A 1.1 kg touch screen, 260 wide and 190 high, has four M4 threads on a 75 mm square in the middle of its back. It must hang upright from the end of an arm and swivel by 15° each way. The arm ends in an eye of 22 mm diameter and 30 mm height with a vertical M8 bolt, which clamps the screen's bracket between friction washers of 16 mm. A 6 mm stop pin stands 10 mm out of the arm's top, 14 mm from the bolt on the arm's middle line. In the middle of the swivel the arm runs from the bolt to the operator's right, 5° away from the screen's back. Operators may push the screen's lower edge with 50 N. One goes on each machine, 40 a year, and this bracket is in plain view.

One piece of sheet does both jobs: a 96 mm square lies on the screen's back, and a tab folded out of it lies level on the arm. Tab and square are cut as one blank, so no second piece or weld is needed. The tab leaves a notch 52 wide between the two upper screw holes.

A push of 50 N on the lower edge acts about 110 mm below the tab. With the screen's own weight that makes 6 N m at the fold. The tab is 44 wide and 4 thick. Beside the bolt's hole and the stop's slot 28.5 mm of that width is left, where the same moment would give 6,000 x 6 / (28.5 x 16) = 79 MPa, against 235 for S235.

The bolt's hole lies 32 mm behind the screen, which lets the arm's eye swing free of the plate. Round it, a curved slot 6.5 wide at 14 mm radius takes the stop pin and ends the swivel after 30° in all. The laser cuts everything, one fold follows, then powder coat.

The slot's width allows for that coat, which puts 0.06 to 0.1 mm on each wall. A slot cut 6.2 wide would keep only 6.0 to 6.08 mm for the 6 mm pin, and the swivel could jam. Cut 6.5 wide and coated, it has at least 6.3. Its play lets the screen turn up to 0.8° past each 15°, and the bolt's play in its 9 mm hole about 1.8° more.

The model, in CadQuery:

```python
"""Screen yoke. Its face, with VESA 75 holes, lies on z = 0 against the screen's back; the tab lies level on the arm.
The origin is the middle of the screen's back; y points up, and z toward the operator."""

import math
import cadquery as cq

STOP_PIN = (6, 40)
FOREARM_ANGLE = 150
SCREEN_YAW = -35
WRIST_RANGE = [-15, 15]
WRIST_STOP_R = 14
STOP_SLOT = STOP_PIN[0] + 0.5  # the powder coat takes up to 0.2 of it
VESA = 75
YOKE_T, YOKE_W, YOKE_R, YOKE_TAB, YOKE_ROOT, YOKE_REACH = 4, 96, 5, 44, 9, 24
CLEAR = {3: 3.4, 4: 4.5, 5: 5.5, 6: 6.6, 8: 9}


def polar(length, angle, start=(0, 0)):
    return start[0] + length * math.cos(math.radians(angle)), start[1] + length * math.sin(math.radians(angle))


WRIST_STOPS = [FOREARM_ANGLE - 180 - SCREEN_YAW - end for end in WRIST_RANGE[::-1]]


def stop_slot(sketch, radius, angles):
    """The way of a stop pin about the origin of the sketch that is being drawn."""
    first, middle, last = angles[0], sum(angles) / 2, angles[1]
    inner, outer = radius - STOP_SLOT / 2, radius + STOP_SLOT / 2
    return (
        sketch.moveTo(*polar(outer, first))
        .threePointArc(polar(outer, middle), polar(outer, last))
        .tangentArcPoint(polar(inner, last), relative=False)
        .threePointArc(polar(inner, middle), polar(inner, first))
        .tangentArcPoint(polar(outer, first), relative=False)
        .close()
    )


t = YOKE_T

plate = (
    cq.Workplane("XY", origin=(0, 0, -t))
    .rect(YOKE_W, YOKE_W)
    .extrude(t)
    .edges("|Z")
    .fillet(YOKE_R)
    .faces(">Z")
    .workplane(origin=(0, 0, 0))
    .rarray(VESA, VESA, 2, 2)
    .hole(CLEAR[4])
)
notch = cq.Workplane("XY", origin=(0, YOKE_ROOT - t, -t)).box(
    YOKE_TAB + 2 * t, YOKE_W, t, centered=(True, False, False)
)
root = cq.Workplane("XY", origin=(0, 0, -t)).box(YOKE_TAB, YOKE_ROOT, t, centered=(True, False, False))

bend = (
    cq.Workplane("XZ", origin=(0, YOKE_ROOT, 0))
    .moveTo(0, -t / 2)
    .rect(YOKE_TAB, t)
    .revolve(90, (0, -2 * t), (-1, -2 * t))
)

# the tab's underside, about the wrist's pivot
tab = (
    cq.Workplane(cq.Plane(origin=(0, YOKE_ROOT + t, -2 * t - YOKE_REACH), xDir=(1, 0, 0), normal=(0, 1, 0)))
    .moveTo(-YOKE_TAB / 2, -YOKE_REACH)
    .lineTo(YOKE_TAB / 2, -YOKE_REACH)
    .lineTo(YOKE_TAB / 2, 0)
    .threePointArc((0, YOKE_TAB / 2), (-YOKE_TAB / 2, 0))
    .close()
    .moveTo(0, 0)
    .circle(CLEAR[8] / 2)
)
tab = stop_slot(tab, WRIST_STOP_R, WRIST_STOPS).extrude(t)

result = plate.cut(notch).union(root).union(bend).union(tab)
```
